Half of a small clockwork motor's housing, on the gear side. Datum: the winding shaft; first number to the rear, second up.

- Carry 1.5 mm shafts at (0, 0) and (-1.30, -7.39), and 1.2 mm journals at (2.38, -10.47) and (-1.65, -13.09).
- The largest wheel, on the winding shaft, is 12.5 mm across. The mainspring turns it with up to 9 N mm. The gears need 4.55 mm of depth below the rim.
- The rim meets a partition 1.1 mm thick with four 1.54 mm holes, and beyond it the other half, which has four 1.4 mm holes, 2.7 mm deep, in line with them at (±5.9, 5.9) and (±5.9, -16.0). The motor isn't opened again.
- The toy's body holds the case by flat walls, 15 mm fore and aft, from 7.5 above to 17.6 below the datum, and 5.65 mm deep from the rim.
- Outside, guide a plate 1.5 mm thick with upright 1.88 mm slots at (3.4, 0) and (3.4, -14.9).
- Let a jig pin in, 2.9 mm above the second shaft. It also passes a 1 mm hole in the eccentric there, so it is a little thinner.
- 300,000 a year, greased, indoors.

All bearings are plain holes in the floor, with 0.08 mm of play. At 9 N mm of spring torque and with grease, ABS serves, and moulding all the holes at once fixes the gear centres. The grease must be one that its maker releases for ABS: esters and some mineral oils crack it where it stays stressed, as at the pressed pins.

The big wheel sets the walls: 15 mm outside less two walls of 1.05 mm leaves 12.9 mm, or 0.2 mm round the teeth. The floor is 1.1 mm thick, which leaves the gears their 4.55 mm.

Each corner has a 3.2 mm post that ends in a hexagonal pin, 3.5 mm long. It passes the partition and goes 2.4 mm into the other half. Its corners measure 1.5 mm in a 1.4 mm hole, so only the six ridges are crushed. The press fit then tolerates some mould variation and needs no screws.

Two 1.8 mm studs outside guide the plate, and a 1 mm hole admits the jig pin. The tray is drafted by 0.6° and parted at its rim.

The part in FreeCAD (millimetres):

```python
"""Gear case. X points to the rear and Y up from the winding shaft; the rim lies at Z = -0.35, and the floor from there toward -Z."""

import math
import FreeCAD as App
import Part
from FreeCAD import Vector

DRAFT = 0.6  # of the tray and its posts
LEAD = 0.3  # lead-in of pegs and holes
GAP = 0.15  # between pieces that pass each other
WIRE = 1.5  # both steel shafts
PIN_LEAD = 0.2
CASE_HALF, CASE_TOP, CASE_BOTTOM, CASE_CORNER, CASE_EDGE, CASE_SIDE, CASE_WALL, CASE_PLATE = 7.5, 7.5, -17.6, 1.5, 0.6, 6, 1.05, 1.1
CASE_POST, CASE_PIN, CASE_PIN_LENGTH = 3.2, 1.5, 3.5
PARTITION_LOW = -0.35
FLOOR = CASE_SIDE - CASE_PLATE
BORE_PLAY = 0.08
JOURNAL = 1.2
MODULE = 0.3
DRIVE_TEETH = 40
OUTPUT_TEETH = 10
WHEEL_TEETH = 24
PINION_TEETH = 8
TRAIN_ANGLES = (-100, -40, -147, 36)  # from each shaft to the next
TIMING_HOLE, TIMING_R = 1, 2.9  # the hole for the jig's pin, and how far it lies from the second shaft
SLIDER_THICK = 1.5
STUD = 1.8
STUD_X = 3.4
STUD_YS = (0, -14.9)
ARM_PHASE = 90


def sin(degrees):
    return math.sin(math.radians(degrees))


def cos(degrees):
    return math.cos(math.radians(degrees))


def polar(radius, angle, start=(0, 0)):
    return (start[0] + radius * cos(angle), start[1] + radius * sin(angle))


OUTPUT_AT = polar(MODULE * (DRIVE_TEETH + OUTPUT_TEETH) / 2, TRAIN_ANGLES[0])
THIRD_AT = polar(MODULE * (WHEEL_TEETH + PINION_TEETH) / 2, TRAIN_ANGLES[1], OUTPUT_AT)
ESCAPE_AT = polar(MODULE * (WHEEL_TEETH + PINION_TEETH) / 2, TRAIN_ANGLES[2], THIRD_AT)
CASE_POSTS = [(way * (CASE_HALF - CASE_POST / 2), y) for way in (1, -1) for y in (CASE_TOP - CASE_POST / 2, CASE_BOTTOM + CASE_POST / 2)]
SLIDER_LOW = CASE_SIDE + GAP
SLIDER_HIGH = SLIDER_LOW + SLIDER_THICK


def post(d, root, tip, at=(0, 0), draft=DRAFT):
    """A post, or the steel for a hole, along Z: d across at its tip and drafted from its root."""
    length = abs(tip - root)
    return Part.makeCone(d / 2 + length * math.tan(math.radians(draft)), d / 2, length, Vector(*at, root), Vector(0, 0, tip - root))


def rod(d, low, high, at=(0, 0)):
    return Part.makeCylinder(d / 2, abs(high - low), Vector(*at, low), Vector(0, 0, high - low))


def peg(d, root, tip, at=(0, 0), lead=LEAD):
    """A post with a lead-in at its tip."""
    shoulder = tip - math.copysign(lead, tip - root)
    return rod(d, root, shoulder, at).fuse(post(d - 2 * lead, shoulder, tip, at, 45))


def bore(d, mouth, end, at=(0, 0), lead=LEAD):
    """The steel for a hole with a lead-in at its mouth."""
    shoulder = mouth + math.copysign(lead, end - mouth)
    return rod(d, shoulder, end, at).fuse(post(d, mouth, shoulder, at, 45))


def case_outline(z, inset=0):
    x = CASE_HALF - CASE_CORNER
    high, low = CASE_TOP - CASE_CORNER, CASE_BOTTOM + CASE_CORNER
    centres = [(x, high), (-x, high), (-x, low), (x, low)]
    arcs = [Part.makeCircle(CASE_CORNER - inset, Vector(*at, z), Vector(0, 0, 1), 90 * i, 90 * i + 90) for i, at in enumerate(centres)]
    edges = []
    for arc, following in zip(arcs, arcs[1:] + arcs[:1]):
        edges += [arc, Part.makeLine(arc.Vertexes[-1].Point, following.Vertexes[0].Point)]
    return Part.Wire(edges)


def case_block(rim, end, inset=0):
    """The case outline drafted from the rim to end."""
    drafted = inset + abs(end - rim) * math.tan(math.radians(DRAFT))
    return Part.makeLoft([case_outline(rim, inset), case_outline(end, drafted)], True, True)


def case_half(rim, way, journals, phase):
    """A tray from its rim toward way, with a post in each corner, the bearings, a timing hole, and the two studs for a slider."""
    room = case_block(rim, way * FLOOR, CASE_WALL)
    for at in CASE_POSTS:
        room = room.cut(post(CASE_POST, way * CASE_SIDE, rim, at))

    tray = case_block(rim, way * CASE_SIDE)
    tray = tray.makeChamfer(CASE_EDGE, [e for e in tray.Edges if abs(e.CenterOfMass.z - way * CASE_SIDE) < 1e-3])
    tray = tray.cut(room)
    for d, at in ((WIRE, (0, 0)), (WIRE, OUTPUT_AT), *((JOURNAL, at) for at in journals)):
        tray = tray.cut(bore(d + BORE_PLAY, way * FLOOR, way * CASE_SIDE, at))
    tray = tray.cut(rod(TIMING_HOLE, way * FLOOR, way * CASE_SIDE, polar(TIMING_R, phase, OUTPUT_AT)))
    return tray.multiFuse([peg(STUD, way * CASE_SIDE, way * SLIDER_HIGH, (STUD_X, y)) for y in STUD_YS])


pins = []
for at in CASE_POSTS:
    hexagon = Part.makePolygon([Vector(*polar(CASE_PIN / 2, 60 * (i % 6), at), PARTITION_LOW) for i in range(7)])
    pin = Part.Face(hexagon).extrude(Vector(0, 0, CASE_PIN_LENGTH))
    top = PARTITION_LOW + CASE_PIN_LENGTH
    pins.append(pin.makeChamfer(PIN_LEAD, [e for e in pin.Edges if abs(e.CenterOfMass.z - top) < 1e-3]))

part = case_half(PARTITION_LOW, -1, (THIRD_AT, ESCAPE_AT), ARM_PHASE).multiFuse(pins)

result = part.removeSplitter()
Part.show(result)
```
